Each rear corner of a delivery robot has a lamp window that needs a translucent cover, flush outside and with no visible fixing. Seen from behind, the window is 104 x 36 mm with 14 mm corners (about 114 mm long when measured along the curved outside), in an upright wall 3 mm thick, and its centre lies 177 mm from the robot's middle. There the wall's outside changes from a 700 mm radius to one of 110 mm, at 178 mm from the middle. LED tape shines from inside. The cover is wiped with disinfectant and sees no load beyond a push by hand. Left and right windows are mirror images; 400 covers are needed a year.

The change of radius falls almost at the window's centre, so a strip bent to one radius would not lie flush. The cover also needs a step to seat it. For 400 a year I print it in translucent resin, which gives both without a mould.

The face fills the wall's 3 mm and is 0.4 mm smaller than the window all round. Behind it a 2 mm flange, 112 x 44 mm in the same view, laps the wall by 4 mm on every side. It takes the adhesive and sets the face flush. The piece is symmetrical about its mid-height, so turned over it fits the other corner, and one print serves both.

The part in build123d (millimetres):

```python
"""Rear lens."""

from math import sqrt
from build123d import *

WALL = 3
FRONT_END, BACK_END, RIM_END = (600, 95), (1200, 75), (700, 110)  # bow and corner radii in plan
BULGE_HALF = 260
BULGE_Y = 456
REAR_LAMP, REAR_LAMP_AT = (104, 36), (177, 107)
REAR = Plane(origin=(0, 0, 0), x_dir=(-1, 0, 0), z_dir=(0, 1, 0))  # seen from behind
SIDES = (1, -1)
BACK = (0, 1, 0)


def level(z):
    return Plane.XY.offset(z)


def sag(radius, x):
    return radius - sqrt(radius**2 - x**2)


def plan(half, nose, tail, inset=0, front=FRONT_END, back=BACK_END, at=Plane.XY, splay=0):
    """Outline from above: straight sides, bowed ends, round corners; splay widens the nose."""
    with BuildSketch(at) as outline:
        with BuildLine():
            corners = []
            for way, tip, half, (bow, corner) in ((-1, nose + inset, half + splay - inset, front), (1, tail - inset, half - inset, back)):
                bow, corner = bow - inset, corner - inset
                x = (half - corner) * bow / (bow - corner)
                touch = tip - way * sag(bow, x)
                side = tip - way * (corner + sag(bow - corner, half - corner))
                ThreePointArc((-x, touch), (0, tip), (x, touch))
                for s in SIDES:
                    RadiusArc((s * x, touch), (s * half, side), s * way * corner)
                corners.append((half, side))
            for s in SIDES:
                Line(*[(s * x, y) for x, y in corners])
        make_face()
    return outline.sketch


def bulge_plan(inset=0, z=0):
    return plan(BULGE_HALF, 0, BULGE_Y, inset, front=RIM_END, back=RIM_END, at=level(z))


def rear_lamp_outline(side, grow=0):
    with BuildSketch(REAR.offset(380)) as window:
        with Locations((-side * REAR_LAMP_AT[0], REAR_LAMP_AT[1])):
            RectangleRounded(REAR_LAMP[0] + 2 * grow, REAR_LAMP[1] + 2 * grow, 14 + grow)
    return window.sketch


with BuildPart() as lens:
    for outer, inner, grow in ((0, WALL, -0.4), (WALL, WALL + 2, 4)):  # the face in the window, and the flange behind the wall
        with BuildPart():
            extrude(bulge_plan(outer), 200)
            extrude(bulge_plan(inner), 200, mode=Mode.SUBTRACT)
            extrude(rear_lamp_outline(1, grow), 100, dir=BACK, mode=Mode.INTERSECT)

result = lens.part
```
